Stub axle for a chain idler that is mounted from one side only.

Measure from the face of the 10 mm steel plate that carries it. A spacer comes first, 5 mm long, 33 mm outside and 25.2 mm inside diameter. Then comes a sealed ball bearing of 25 x 52 x 18 mm, whose inner ring is 33.6 mm outside and must be held tight. The plate has a 17.5 mm hole and is open to tools from behind. For one axle in four, at the chain's tensioner, the hole is a slot 17.5 mm wide, and the load stays under 3 kN. The idler's hub is 76 mm across and stands 3.5 mm out past the bearing on both sides. On the idler's side there are 11 mm beyond the bearing before a moving rod passes.

In the worst case the chain loads the bearing with 14.0 kN, across the axle and 14 mm from the plate. The axle stands still. It must come apart with ordinary spanners when a bearing is changed. Oil and damp are present. Quantity: 240 a year.

The axle is really a shouldered nut. An M16 bolt from behind the plate draws its head, the inner ring and the spacer hard against the plate.

To clamp, the axle must not touch the plate itself. Spacer and bearing are 23 mm long together, so the 25 mm shank is 22 mm. The head is 32 mm in diameter, which presses on the inner ring and stays off the seal. At 7 mm it leaves 4 mm to the passing rod.

The load tips the joint with 14.0 kN x 14 mm = 196 N m. The spacer's face has a section modulus of 6.5 mm times its area, so about 30 kN of clamp keeps it closed. An M16 bolt of grade 8.8 gives about 80 kN. Friction then holds some 12 kN, so the worst load slips the axle until the bolt meets its hole. The bolt goes in with medium thread lock, so that such a slip can't work it loose; a spanner still undoes it. In the tensioner's slot, friction alone holds the 3 kN.

It is turned from C45 bar, tapped right through and parted off. Two flats, 27 mm apart, take a spanner; 3.5 mm of their 4 mm stand clear of the hub. The axle is blackened.

The model, in build123d:

```python
"""Idler axle. Its bolt draws head, inner ring and spacer tight against the plate.

Z starts at the shank's end, 1 mm off the plate's face, and runs toward the head.
"""

from build123d import *

FRAME_Y = 2
TUBE = 30
FRAME_IN = FRAME_Y + TUBE
LEAD_IN = 0.5
CHAIN_Y = 46
BALL_BEARING = (25, 52, 18)
AXLE_D, AXLE_HEAD, AXLE_FLATS, AXLE_SHORT = 32, 7, (27, 4), 1
SPACER_L = CHAIN_Y - BALL_BEARING[2] / 2 - FRAME_IN
AXLE_L = BALL_BEARING[2] + SPACER_L - AXLE_SHORT
PX = (1, 0, 0)
PY = (0, 1, 0)
PZ = (0, 0, 1)
NZ = (0, 0, -1)
CUT, LOW = Mode.SUBTRACT, (Align.CENTER, Align.CENTER, Align.MIN)


def at(x, y, z, up=PZ, along=None):
    """A place whose own z points along up."""
    return Location(Plane((x, y, z), x_dir=along or (PY if up[0] else PX), z_dir=up))


def block(x0, x1, y0, y1, z0, z1, mode=Mode.ADD):
    with Locations((x0, y0, z0)):
        Box(x1 - x0, y1 - y0, z1 - z0, align=Align.MIN, mode=mode)


def boss(d, length, *places, mode=Mode.ADD):
    with Locations(*(places or [Location()])):
        Cylinder(d / 2, length, align=LOW, mode=mode)


def holes(d, depth, *places):
    """Holes from the faces at places, whose z points out of the metal."""
    with Locations(*places):
        Hole(d / 2, depth)


def rims(part, d, *heights):
    """The circular edges of diameter d at those heights."""
    return [e for e in part.edges().filter_by(GeomType.CIRCLE) if abs(2 * e.radius - d) < 0.005 and any(abs(e.center().Z - z) < 0.005 for z in heights)]


with BuildPart() as axle:
    boss(BALL_BEARING[0], AXLE_L)
    boss(AXLE_D, AXLE_HEAD, at(0, 0, AXLE_L))
    chamfer(rims(axle, BALL_BEARING[0], 0) + rims(axle, AXLE_D, AXLE_L + AXLE_HEAD), LEAD_IN)
    holes(16, AXLE_L + AXLE_HEAD, at(0, 0, 0, NZ))
    for y in (AXLE_FLATS[0] / 2, -AXLE_D / 2):
        block(-AXLE_D / 2, AXLE_D / 2, y, y + (AXLE_D - AXLE_FLATS[0]) / 2, AXLE_L + AXLE_HEAD - AXLE_FLATS[1], AXLE_L + AXLE_HEAD, CUT)

result = axle.part
```
